Clamp a rubber bellows to the underside of a mower's tub so that a hose jet can't get past its edge.

Datum: the tub's flat underside, z = 0, and the bellows' axis. All sizes in mm.
- The bellows' flange lies against the tub and is 1 thick. At its edge, from radius 61 to 64, a bead hangs down to z = -3.5 when free.
- The folds inside reach radius 54.8 and move up and down as the cutter travels.
- The tub has six blind holes for 4.2 x 16 screws on a radius of 69, evenly spaced. Their heads are 8 across and 3.5 high.
- Within a radius of 85 the blade shield rises to z = -15, and must not touch anything.

Mud and wet grass collect here. We build 20,000 mowers a year, with one of these in each.

Only the bead should seal, and it should be squeezed by a set amount however hard the screws are tightened. So the ring touches the tub outside the bead, from radius 65 to 76.5. Its groove is 2.8 mm deep for a bead of 3.5 mm, which is a squeeze of 20%. The groove is about 1 mm wider than the bead, so the rubber has room to spread. Further in, the ring stands back 1 mm for the flange.

The bore has a radius of 56 mm, which leaves 1.2 mm beside the folds.

Between screws the ring must not bow away from the bead. It is 5 mm thick, and a rim round the outside reaches 4 mm further down. The rim also surrounds the screw heads, and ends at z = -9, well clear of the shield.

Glass-filled polypropylene is stiff and doesn't swell in wet grass. Every face can be drawn straight from an injection mould.

The model, in build123d:

```python
"""Bellows ring. The tub's underside is at z = 104 here, not at 0; the bellows' axis is the z axis."""

import math
from build123d import *

DRAFT = 1.0
LARGE = (4.2, 16, 8, 3.5, 3.3, 4.7, 9)
FLOOR_Z = 104
CUTTER_X = -145
RING_R, RING_T, RING_SCREW_R, RING_SCREW_COUNT = (56, 76.5), 5, 69, 6
BELLOWS_T = 1
BEAD_R = (61, 64)
BEAD_H = 3.5


def tan(degrees):
    return math.tan(math.radians(degrees))


def polar(r, degrees):
    return r * math.cos(math.radians(degrees)), r * math.sin(math.radians(degrees))


def peg(d, z0, z1, draft=DRAFT, at=(0, 0)):
    """A drafted boss or core pin that is d across at z0 and narrows toward z1."""
    plane, high = Plane((at[0], at[1], z0), z_dir=(0, 0, z1 - z0)), abs(z1 - z0)
    return Solid.make_cone(d / 2, d / 2 - high * tan(draft), high, plane) if draft else Solid.make_cylinder(d / 2, high, plane)


def one(shape):
    """The main solid that a boolean leaves."""
    return max(shape.solids(), key=lambda s: s.volume)


def ring_of(r, count, start=0.0, x=0.0):
    return [(x + polar(r, start + 360 * k / count)[0], polar(r, start + 360 * k / count)[1]) for k in range(count)]


RING_SCREWS = ring_of(RING_SCREW_R, RING_SCREW_COUNT, 30, CUTTER_X)

(r0, r1), (b0, b1) = RING_R, BEAD_R
low, flange, groove = FLOOR_Z - RING_T, FLOOR_Z - BELLOWS_T, FLOOR_Z - 0.8 * BEAD_H
with BuildPart() as ring:
    with BuildSketch(Plane.XZ):
        rim = [(r1 - 2.8, low), (r1 - 2.7, low - 4), (r1 - 0.2, low - 4), (r1, FLOOR_Z)]
        Polygon((r0 + 0.2, low), *rim, (b1 + 0.8, FLOOR_Z), (b1 + 0.6, groove), (b0 - 0.4, groove), (b0 - 0.5, flange), (r0, flange), align=None)
    revolve(axis=Axis.Z)
    add([peg(LARGE[5], FLOOR_Z, low, DRAFT, (x - CUTTER_X, y)) for x, y in RING_SCREWS], mode=Mode.SUBTRACT)

result = one(ring.part)
```
